Each leg of the robot hangs from the frame on a vertical post, and a side push at the wheel tries to fold that corner. Design the outer diagonal that keeps it square.

Take the inside corner as datum. One member runs level from it, the post runs 323 mm straight down and ends there. Both present a face 25.4 mm wide with a 6.5 mm T-slot along its middle that takes M5 nuts. A shorter diagonal already occupies both faces out to 151 mm from the corner.

The worst push is 340 N at the ground, 721 mm below the corner: 245 N m, in either direction. Count on this diagonal taking it alone. It must come off with a hex key. Outdoor use, dry. Sixteen a year.

The farther from the corner the diagonal lands, the less force it carries, so I use nearly all of the post. With 45° ends centred 295 mm from the corner, the end face reaches 313 mm of the post's 323. The lever is 295 / √2 = 209 mm, and 245 N m becomes 1.2 kN along the brace.

I saw it from 25.4 mm square T-slot profile, 6063-T6, 417.2 mm long on its centre line. It matches the faces that it meets, and cables can be tied to it.

Each end has a 5.5 mm hole square to the mitre, so an M5 screw pulls the end flat onto its member. A 10 mm counterbore from the far side sinks the head and leaves 6 mm under it. No separate angle piece is needed, and both ends are alike.

When the brace pulls, each end must hold 245 N m / 0.295 m = 0.83 kN off the face and as much along the slot, where only friction holds it. At a friction of 0.2 that takes 0.83 + 0.83 / 0.2 = 5.0 kN of clamping, so tighten each class 8.8 screw to 6 N m, which gives about 6 kN. Put a 9 mm steel washer, 1 mm thick, under each head, because the profile's 5 mm core hole runs beneath it. The screws are then M5 x 14: 14 - 6 - 1 = 7 mm stands out of the mitre, enough to pass the 2.2 mm lip and fill a 4 mm nut, and short of the slot's floor at 8.2 mm. A 12 mm screw would have only 2.8 mm in the nut, and a 16 mm one would strike the floor before it clamps. The brace is anodised after drilling.

The model, in build123d:

```python
"""Long brace. x runs along its centre line from the middle of one mitre; the brief's inside corner lies 209 mm from the brace's middle, toward -z."""

import functools
import math
from build123d import *

X = Vector(1, 0, 0)
Y = Vector(0, 1, 0)
STANDING = (Align.CENTER, Align.CENTER, Align.MIN)
ROOT2 = math.sqrt(2)
PLATE = 10
M5_CLEAR = 5.5
P = 25.4
SLOT, LIP, CAVITY, SLOT_DEEP, WEB = 6.5, 2.2, 14, 8.2, 2.2
CORE_HOLE, PROFILE_R = 5, 1.5
SCORE_AT, SCORE_W, SCORE_DEEP = 7.6, 2.4, 0.2
BRACE_SEAT, BRACE_BORE = 6, 10  # counterbores square to the mitres
TOP = 772
UNDER = TOP - 2 * P
MID = TOP - P
LOWER_SLOT = TOP - 1.5 * P
BEAM_L, OUTER_Y = 1740, 580
INNER_Y = OUTER_Y - P
RAIL_X = 575
RAIL_FACE = RAIL_X - P / 2
LONG_RUN, SHORT_RUN, TIE_RUN = 295, 133, 386  # from the corner to the middle of each mitre
STRUT_AT, STRUT_L, BEARER_AT = 194, 500, 300
STRUT_ROOT = Vector(RAIL_FACE, TIE_RUN - INNER_Y, LOWER_SLOT) + (-X - Y) * (STRUT_AT / ROOT2) + (Y - X) * (P / 2 / ROOT2)
BEARER_ROOT = STRUT_ROOT + (Y - X) * (BEARER_AT / ROOT2) + (X + Y) * (P / 2 / ROOT2)
BEARER_L = (RAIL_FACE - BEARER_ROOT.X) * ROOT2
BATTERY_BEARER_L = 130
SENSOR_POST_L = 195
MAST_LEAN = 16
KNEE_Z = 1030
MAST_TOP = 1250
BRIDGE_Z = 1031
LEAN = Vector(-math.sin(math.radians(MAST_LEAN)), 0, math.cos(math.radians(MAST_LEAN)))
MAST_LEG_L = (KNEE_Z - TOP) / LEAN.Z
KNEE_SHIFT = P / 2 / LEAN.Z - P / 2
MAST_X = RAIL_X + LEAN.X * MAST_LEG_L - KNEE_SHIFT
BRIDGE_L = 2 * MAST_X - P
LEG_BOTTOM = 398
BASE_TOP = MID + PLATE


def drill(at, way, d, depth):
    """A hole from a point along a direction."""
    with Locations(Plane(at, z_dir=way)):
        Cylinder(d / 2, depth, align=STANDING, mode=Mode.SUBTRACT)


def outline(points, plane=Plane.XY, radius=0):
    """A sketch through corners (x, y) or (x, y, corner radius)."""
    turning = sum(a[0] * b[1] - b[0] * a[1] for a, b in zip(points, [*points[1:], points[0]]))
    with BuildSketch(plane) as sketch:
        Polygon(*[p[:2] for p in points[::1 if turning > 0 else -1]], align=None)
        for x, y, *own in points:
            if r := own[0] if own else radius:
                fillet(sketch.vertices().sort_by_distance((x, y, 0))[0], r)
    return sketch.sketch


@functools.cache
def profile_section(cells):
    """The 1010 (one cell) or 1020 (two cells) T-slot section."""
    half, web = P / 2, WEB / ROOT2
    floor = half - SLOT_DEEP
    side = [(SLOT / 2, half), (SLOT / 2, half - LIP), (CAVITY / 2, half - LIP), (CAVITY / 2, CAVITY / 2 + web), (floor - web, floor)]
    cuts = [outline(side + [(-x, y) for x, y in side[::-1]])]
    cuts += [outline([(x - SCORE_W / 2, half), (x, half - SCORE_DEEP), (x + SCORE_W / 2, half)]) for x in (-SCORE_AT, SCORE_AT)]
    waist = half - CAVITY / 2 - WEB
    quarter = [(floor - web, SLOT_DEEP), (half - waist - web, waist), (half - LIP, waist)]
    right = quarter + [(x, -y) for x, y in quarter[::-1]]
    void = outline(right + [(-x, y) for x, y in right[::-1]])
    faces = {0: (0, 90, 180, 270)} if cells == 1 else {half: (0, 90, 270), -half: (90, 180, 270)}
    with BuildSketch() as section:
        RectangleRounded(P, cells * P, PROFILE_R)
        with Locations(*[Location((0, y), turn) for y, turns in faces.items() for turn in turns]):
            add(cuts, mode=Mode.SUBTRACT)
        with Locations(*[(0, y) for y in faces]):
            Circle(CORE_HOLE / 2, mode=Mode.SUBTRACT)
        if cells == 2:
            add(void, mode=Mode.SUBTRACT)
    return section.sketch


CUTS = {
    "beam": (BEAM_L, 2, 0, 0),
    "rail": (2 * INNER_Y, 2, 0, 0),
    "bridge": (BRIDGE_L, 2, 0, 0),
    "battery bearer": (BATTERY_BEARER_L, 2, 0, 0),
    "leg post": (UNDER - LEG_BOTTOM, 1, 0, 0),
    "long brace": (LONG_RUN * ROOT2, 1, -45, 45),
    "short brace": (SHORT_RUN * ROOT2, 1, -45, 45),
    "corner tie": (TIE_RUN * ROOT2, 1, -45, 45),
    "delta strut": (STRUT_L, 1, 0, 0),
    "deck bearer": (BEARER_L, 1, 0, 45),
    "mast leg": (MAST_LEG_L, 1, MAST_LEAN, MAST_LEAN),
    "mast": (MAST_TOP - KNEE_Z, 1, 0, 0),
    "centre post": (BRIDGE_Z - P - BASE_TOP, 1, 0, 0),
    "sensor post": (SENSOR_POST_L, 1, 0, 0),
}


def sawn(name):
    """A length of profile along x from the origin; the mitres lean with z."""
    length, cells, start, end = CUTS[name]
    section = Plane.YZ.offset(-P) * profile_section(cells)
    with BuildPart() as part:
        extrude(section, amount=length + 2 * P, dir=X)
        split(bisect_by=Plane((0, 0, 0), z_dir=X.rotate(Axis.Y, start)), keep=Keep.TOP)
        split(bisect_by=Plane((length, 0, 0), z_dir=X.rotate(Axis.Y, end)), keep=Keep.BOTTOM)
    return part.part


def mitre_seat(x, way):
    """Counterbore and screw hole square to the mitre at x; way is -1 at the start, 1 at the end."""
    seat, normal = (x - way * BRACE_SEAT * ROOT2, 0, 0), Vector(way, 0, -1)
    drill(seat, -normal, BRACE_BORE, P)
    drill(seat, normal, M5_CLEAR, P)


name = "long brace"

with BuildPart() as part:
    add(sawn(name))
    mitre_seat(0, -1)
    mitre_seat(CUTS[name][0], 1)

result = part.part
```
